- The moving plate of a pen lift: it carries the pen clamp on a vertical ball guide, and a cam raises it.
- Datum: the guide's centreline, with the slide raised, 52.5 mm below the cam's shaft. Seen from the pen's side; x right, y up.
- Guide block: M3 threads at x = ±7.5, y = 3 and 13.
- Cam: its highest point is at y = 68.5. It pushes up on a 4 mm dowel carried by this plate.
- Cam shaft: 5 mm, passes through the plate's plane. The slide moves from 1 mm above the raised position to 10 mm below it.
- Pen clamp: M3 screws at x = 0, y = -26 and -48.
- Spring post: M3 screw at x = 18.5, y = 61.
- Travel stop: M4 screw at x = -16, y = 0.
- Load: 55 N on the clamp, square to the plate. Weight and the spring, which pulls the slide down, press the pen on the paper, 2 N in all at most.
- 2,000 a year.

The slide's weight is part of the pen force, so it is aluminium: 45 x 130 x 5 mm of 6061-T6 weighs about 80 g, or 0.8 N. In steel it would weigh 2.2 N and break the 2 N limit alone.

The cam's shaft crosses the plate, so there is a slot 6.5 mm wide with centres 11 mm apart, the full travel. It clears the shaft by 0.75 mm a side.

The dowel sits at y = 70.5, its radius above the cam's highest point, in a hole reamed to 3.97 mm for a press fit. The plate ends at y = 75, which leaves 2.5 mm over the hole.

The clamp, spring and stop screws have threads cut in the 5 mm plate, and the guide block's four screws pass through 3.4 mm holes. The outline and slot are laser cut, and the part is anodised.

CAD program (CadQuery, mm):

```python
"""Pen slide. Drawn from the pen's side."""

import cadquery as cq


def grid(xs, ys):
    return [(x, y) for y in ys for x in xs]


def both(size, middle=0):
    return middle - size, middle + size


def shifted(points, dx=0, dy=0):
    return [(x + dx, y + dy) for x, y in points]


CLEAR = {3: 3.4, 4: 4.5, 5: 5.5}  # ISO 273 clearance holes
PLATE = 5
PLATE_R = 2
SHAFT_D = 5
LIFT_MOTOR = 52.5
BLOCK_AT = 8
BLOCK_HOLES = grid(both(7.5), both(5))
BLOCK_SCREWS = shifted(BLOCK_HOLES, dy=BLOCK_AT)
SLIDE_W, SLIDE_LOW, SLIDE_TOP = 45, -55, 75
OVERRUN = 1
THROW = 5
CAM_D = 22
PIN_D, PIN_SEAT = 4, 3.97  # ISO 2338 dowel
LIFT_PIN = [(0, LIFT_MOTOR + THROW + (CAM_D + PIN_D) / 2)]
POST_AT = 18.5
SPRING_TOP = 61
STOP_AT = 16
STOP_D = 4
CLAMP_AT = -37
CLAMP_HOLES = grid([0], both(11))
SLIDE_THREADS = [(3, [(POST_AT, SPRING_TOP)] + shifted(CLAMP_HOLES, dy=CLAMP_AT)), (STOP_D, [(-STOP_AT, 0)])]

plate = (
    cq.Workplane("XY")
    .center(0, (SLIDE_LOW + SLIDE_TOP) / 2)
    .rect(SLIDE_W, SLIDE_TOP - SLIDE_LOW)
    .extrude(PLATE)
    .edges("|Z")
    .fillet(PLATE_R)
)

slot = (
    cq.Workplane("XY")
    .center(0, LIFT_MOTOR + THROW - OVERRUN / 2)
    .slot2D(2 * THROW + OVERRUN + SHAFT_D + 1.5, SHAFT_D + 1.5, angle=90)  # clears the shaft
    .extrude(PLATE)
)
plate = plate.cut(slot)

for d, points in [*SLIDE_THREADS, (PIN_SEAT, LIFT_PIN), (CLEAR[3], BLOCK_SCREWS)]:
    plate = plate.faces(">Z").workplane(origin=(0, 0, PLATE)).pushPoints(points).hole(d)

result = plate
```
